Background: a table column slides on loose pads at the mouth of its outer tube. This part keeps them there and closes the mouth. Datum: the column's axis at the tube's lower end; x points away from the bed.

- The post inside has a nose of 21 mm radius centred at x = -21, sides at y = ±30 and a 30 mm wide back at x = 26. The tube's bore lies 3.4 mm outside it.
- Pads, all 16 mm high: one 3 mm thick round 60 degrees of the nose; one 3 x 20 mm at the back; one 2.5 x 36 mm at the +y side, pushed inward by set screws.
- The -y side has no pad and needs a guide face with about 0.04 mm play.
- The nose pad passes 1.9 kN straight from tube to post. Sliding drags it up or down with about 190 N.
- Four 4.2 mm tapping screws from below, at x = ±28, y = ±33.
- The tube's end is 85 x 78 mm. Down the middle of each side (y = ±39) runs a dovetail rail for accessories, 14 mm wide at the face and 11 mm at the root, between two slots 3 mm deep; the cap must leave these slots open.
- 2,000 a year, wiped with disinfectant.

The pads carry the load and the cap only holds them, so its collar must never be squeezed between the tubes. It stands 0.7 mm clear of both at the mouth and slightly more higher up, where it is drafted.

Three windows, 16.2 mm high, hold the pads. The 3 mm flange is their floor and the rest of the 22 mm collar their roof, so the 190 N of drag is caught in both directions. On the side without a pad, a 36 mm wide cheek fills the gap to within 0.04 mm at the mouth and guides the post directly. Its draft of 0.6 degrees widens the play toward the post to 0.27 mm at the top, so only its foot guides and the face as drawn misses the 0.04 mm. Its side toward the post must be moulded without draft, which acetal allows at a depth of 22 mm; the side toward the tube can keep its draft.

That cheek slides, so the material is acetal. Injection moulding suits the thin collar at this volume; three slides in the tool form the windows. The flange follows the tube's outline and has 4.5 mm holes for the screws. Screwing it up shuts the pads in.

CAD program (CadQuery, mm):

```python
"""Tube cap."""

from math import radians, sin, sqrt
import cadquery as cq

WALL = 2.5
INNER_X = 42
INNER_Y = 60
INNER_R = 3
NOSE_X, NOSE_D, SPINE_X, SPINE_W = -21, 42, 26, 30
OUTER_X = 68
OUTER_Y = 78
OUTER_R = 6
BOW_X, BOW_W = -51, 63
RAIL_W = 14
RAIL_ROOT = 11
RAIL_SLOT = 4
RAIL_DEPTH = 3
OUTER_PORTS = [(x, y) for x in (-28, 28) for y in (-33, 33)]
GLIDE_H = 22
GLIDE_T = 3
GLIDE_RELIEF = 0.7
GLIDE_DRAFT = 0.3
CHEEK_W = 36
PAD_T, PAD_H, PAD_W, PAD_ARC, PAD_PLAY = 3, 16, 20, 60, 0.2
GIB_PLAY = 0.04
SCREW_CLEAR = 4.5
TUBE_GAP = PAD_T + 2 * PAD_PLAY
LAND_Y = INNER_Y / 2 + TUBE_GAP
PAD_R = NOSE_D / 2 + PAD_PLAY
NOSE_WINDOW = (180, 0.75 * INNER_X, 2 * (PAD_R + PAD_T) * sin(radians(PAD_ARC / 2)))  # turn, start, width
CAP_WINDOWS = [NOSE_WINDOW, (0, INNER_X / 2, PAD_W), (90, INNER_Y / 2 - WALL, CHEEK_W)]


def inner_outline(grow=0, z=0):
    side, top, r = INNER_X / 2 + grow, INNER_Y / 2 + grow, INNER_R + grow
    nose = NOSE_D / 2 + grow
    nose_y = sqrt(nose**2 - (side + NOSE_X) ** 2)
    # the spine's rounded corners run into the sides once the outline has grown enough
    bend_x, bend_y = SPINE_X - INNER_R, SPINE_W / 2 - INNER_R
    spine_x = max(side, bend_x)
    spine_y = bend_y + sqrt(r**2 - (spine_x - bend_x) ** 2)
    diag = r * sqrt(0.5)

    outline = (
        cq.Workplane("XY", origin=(0, 0, z))
        .moveTo(-side, -nose_y)
        .threePointArc((NOSE_X - nose, 0), (-side, nose_y))
        .lineTo(-side, top - r)
        .tangentArcPoint((r, r))
        .lineTo(side - r, top)
        .tangentArcPoint((r, -r))
        .lineTo(side, spine_y)
    )
    if side < bend_x:
        outline = outline.lineTo(bend_x, spine_y)
    outline = (
        outline.threePointArc((bend_x + diag, bend_y + diag), (bend_x + r, bend_y))
        .lineTo(bend_x + r, -bend_y)
        .threePointArc((bend_x + diag, -bend_y - diag), (spine_x, -spine_y))
    )
    if side < bend_x:
        outline = outline.lineTo(side, -spine_y)
    return (
        outline.lineTo(side, r - top)
        .tangentArcPoint((-r, -r))
        .lineTo(r - side, -top)
        .tangentArcPoint((-r, r))
        .close()
    )


def outer_plate():
    bow = (
        cq.Workplane("XY")
        .moveTo(-OUTER_X / 2, -BOW_W / 2)
        .threePointArc((BOW_X, 0), (-OUTER_X / 2, BOW_W / 2))
        .close()
        .extrude(-GLIDE_T)
    )
    return (
        cq.Workplane("XY")
        .rect(OUTER_X, OUTER_Y)
        .extrude(-GLIDE_T)
        .edges("|Z")
        .fillet(OUTER_R)
        .union(bow)
    )


def railed_plate():
    face, floor = OUTER_Y / 2, OUTER_Y / 2 - RAIL_DEPTH
    plate = outer_plate()
    for x, y in ((1, 1), (-1, 1), (1, -1), (-1, -1)):  # two slots on each side leave a dovetail rail
        slot = [(RAIL_ROOT / 2, floor), (RAIL_W / 2 + RAIL_SLOT, floor), (RAIL_W / 2 + RAIL_SLOT, face), (RAIL_W / 2, face)]
        plate = plate.cut(
            cq.Workplane("XY").polyline([(x * u, y * v) for u, v in slot]).close().extrude(-GLIDE_T)
        )
    return plate


def collar():
    """The drafted ring between the tubes, clear of both, up from z = 0."""
    outside = TUBE_GAP - GLIDE_RELIEF
    body = cq.Solid.makeLoft(
        [inner_outline(outside).val(), inner_outline(outside - GLIDE_DRAFT, GLIDE_H).val()]
    )
    bore = cq.Solid.makeLoft(
        [inner_outline(GLIDE_RELIEF).val(), inner_outline(GLIDE_RELIEF + GLIDE_DRAFT, GLIDE_H).val()]
    )
    return cq.Workplane(obj=body).cut(cq.Workplane(obj=bore))


def cheek(way, inside, outside):
    """A drafted bearing face at one side, up from z = 0, where it has this play toward each tube."""
    return (
        cq.Workplane("XY")
        .center(0, way * (INNER_Y / 2 + inside + LAND_Y - outside) / 2)
        .rect(CHEEK_W, TUBE_GAP - inside - outside)
        .extrude(GLIDE_H, taper=0.6)
    )


def window(turn, start, width):
    """The room for a pad in the collar, up from z = 0."""
    return (
        cq.Workplane("XY")
        .box(OUTER_X, width + 2 * PAD_PLAY, PAD_H + PAD_PLAY, centered=(False, True, False))
        .translate((start, 0, 0))
        .rotate((0, 0, 0), (0, 0, 1), turn)
    )


cap = railed_plate().cut(inner_outline(GLIDE_RELIEF).extrude(-GLIDE_T))
cap = cap.union(collar()).union(cheek(-1, GIB_PLAY, 0))
for size in CAP_WINDOWS:
    cap = cap.cut(window(*size))
cap = cap.pushPoints(OUTER_PORTS).circle(SCREW_CLEAR / 2).cutBlind(-GLIDE_T)

result = cap
```
